Inside a clamp collar, this piece grips a chromed 22.2 mm tube without marking it, and lets it slide and turn when released. Heights are measured down from the collar's top. The collar's seat tapers from 29.0 mm across at the top to 27.6 mm at a ledge 31 mm down. Four windows, almost 6 mm wide, pierce its wall from 19 to 30 mm down, at 45° to the clamp screw.

The screw's axis is 8.5 mm down. It pushes a loose steel plate, 10 mm wide and 12 mm high, whose inner face stands 14.5 mm from the tube's axis. Plate and nut sit in an open-topped pocket 10.8 mm wide, reaching 25 mm from the axis, and must not fall out; the plate's top is 2.6 mm down. The screw gives 1,670 N, at most 2,500 N. The tube must hold 200 N lengthways and not rock. The need is 20,000 a year.

The grip must close on the tube and spring open again, so I mould a slit sleeve in PA6. It is softer than chrome and slides well. The bore is 22.45 mm, a free fit. Closing that 0.25 mm takes 0.8 mm of circumference, and the 4.5 mm slit opposite the plate allows it easily.

At a friction of 0.15, 1,670 N on two sides holds 500 N, against the 200 N asked. The bore is relieved by 0.22 mm on the radius at its middle, so it grips near both ends and the tube can't rock. A 1.5 mm lead-in helps the tube enter.

Outside, it follows the collar's taper, with a flat for the plate. Four tabs, 4 mm wide with 0.6 mm barbs, snap into the windows. A lip at the top reaches over the pocket and keeps plate and nut in. The taper also gives the mould its draft.

The part in FreeCAD (millimetres):

```python
"""Lower bushing. z = 0 is the collar's lower end, 56 mm below its top, and z points up; the screw comes from -x."""

import FreeCAD as App
import Part
from FreeCAD import Vector
import math

SEAT_DRAFT = 1.3
MIDDLE_D = 22.2
TOP_D, HEIGHT, BOSS_X = 40, 56, 29
SEAT_Z = 25
WINDOW_Z = 26
WINDOW_H = 11
BOSS_WALL = 4
POCKET_H = 14.6
BUSH_WALL, BUSH_PLAY, BUSH_SLIT, BARB, TAB_W, TAB_H = 2.7, 0.25, 4.5, 0.6, 4, 7
BUSH_SUNK, BUSH_LEAD, BUSH_RELIEF = 0.3, 1.5, 0.22
PLATE_W = 10
PLATE_H = 12

Z_AXIS = Vector(0, 0, 1)


def slope(angle):
    return math.tan(math.radians(angle))


def core(d, depth, draft=SEAT_DRAFT, tip=0.5):
    """A solid taper down from z = 0, d across at its top, its lower edge rounded to the radius tip."""
    pin = Part.makeCone(d / 2 - depth * slope(draft), d / 2, depth, Vector(0, 0, -depth))
    lower = [e for e in pin.Edges if all(abs(v.Z + depth) < 1e-5 for v in e.Vertexes)]
    return pin.makeFillet(tip, lower)


def rectangle(x, z, length, width):
    """A level rectangular wire, centred on (x, 0, z)."""
    a, b = length / 2, width / 2
    return Part.makePolygon([
        Vector(x - a, -b, z),
        Vector(x + a, -b, z),
        Vector(x + a, b, z),
        Vector(x - a, b, z),
        Vector(x - a, -b, z),
    ])


def profile(points, y=0):
    """A face in the plane at y, from its (x, z) corners."""
    return Part.Face(Part.makePolygon([Vector(x, y, z) for x, z in points + points[:1]]))


def drafted_block(x, z, length, width, height, taper):
    """A block from x outwards, length by width at z, narrowing by taper on all sides over its height."""
    shrink = 2 * abs(height) * slope(taper)
    middle = x + length / 2
    return Part.makeLoft(
        [
            rectangle(middle, z, length, width),
            rectangle(middle, z + height, length - shrink, width - shrink),
        ],
        True,
        True,
    )


def seat_r(z):
    """Radius of the bushing's seat."""
    return MIDDLE_D / 2 + BUSH_WALL + (z - SEAT_Z) * slope(SEAT_DRAFT)


def pad_x():
    """The bushing's flat, on which the plate bears."""
    return -seat_r(HEIGHT)


TAB_TOP = WINDOW_Z + WINDOW_H - 0.2

top, lip = HEIGHT - BUSH_SUNK, HEIGHT - POCKET_H + PLATE_H + 0.4
bush = core(2 * seat_r(top) - 0.1, top - SEAT_Z).translated(Vector(0, 0, top))
bush = bush.fuse(
    drafted_block(pad_x(), top, 2 * BUSH_WALL, PLATE_W, HEIGHT - POCKET_H - top + 0.2, 0.5)
)
bush = bush.fuse(
    Part.makeBox(
        BOSS_X / 2, PLATE_W - 1, top - lip,
        Vector(BOSS_WALL - BOSS_X + 0.5, -(PLATE_W - 1) / 2, lip),
    )
)

r = seat_r(TAB_TOP)
tab = profile(
    [(r - 1, TAB_TOP - TAB_H), (r + BARB, TAB_TOP - 1), (r + BARB, TAB_TOP), (r - 1, TAB_TOP)],
    -TAB_W / 2,
).extrude(Vector(0, TAB_W, 0))
# the flats above the tabs
flat = drafted_block(r - 0.4, TAB_TOP, 2 * BUSH_WALL, TAB_W + 0.4, HEIGHT - TAB_TOP, -SEAT_DRAFT)
for way in range(45, 360, 90):
    bush = bush.fuse(tab.rotated(Vector(0, 0, 0), Z_AXIS, way))
bush = bush.removeSplitter()
for way in range(45, 360, 90):
    bush = bush.cut(flat.rotated(Vector(0, 0, 0), Z_AXIS, way))

# the bore is relieved between its ends, with a lead-in for the tube; the slit lets it open off its core
bore, mouth = (MIDDLE_D + BUSH_PLAY) / 2, top - BUSH_LEAD
bush = bush.cut(
    profile([
        (0, SEAT_Z),
        (bore, SEAT_Z),
        (bore + BUSH_RELIEF, (SEAT_Z + mouth) / 2),
        (bore, mouth),
        (bore + BUSH_LEAD, top),
        (0, top),
    ]).revolve(Vector(0, 0, 0), Z_AXIS, 360)
)
bush = bush.cut(drafted_block(0, top, TOP_D, BUSH_SLIT, SEAT_Z - top, -SEAT_DRAFT))

result = bush.removeSplitter()
Part.show(result)
```
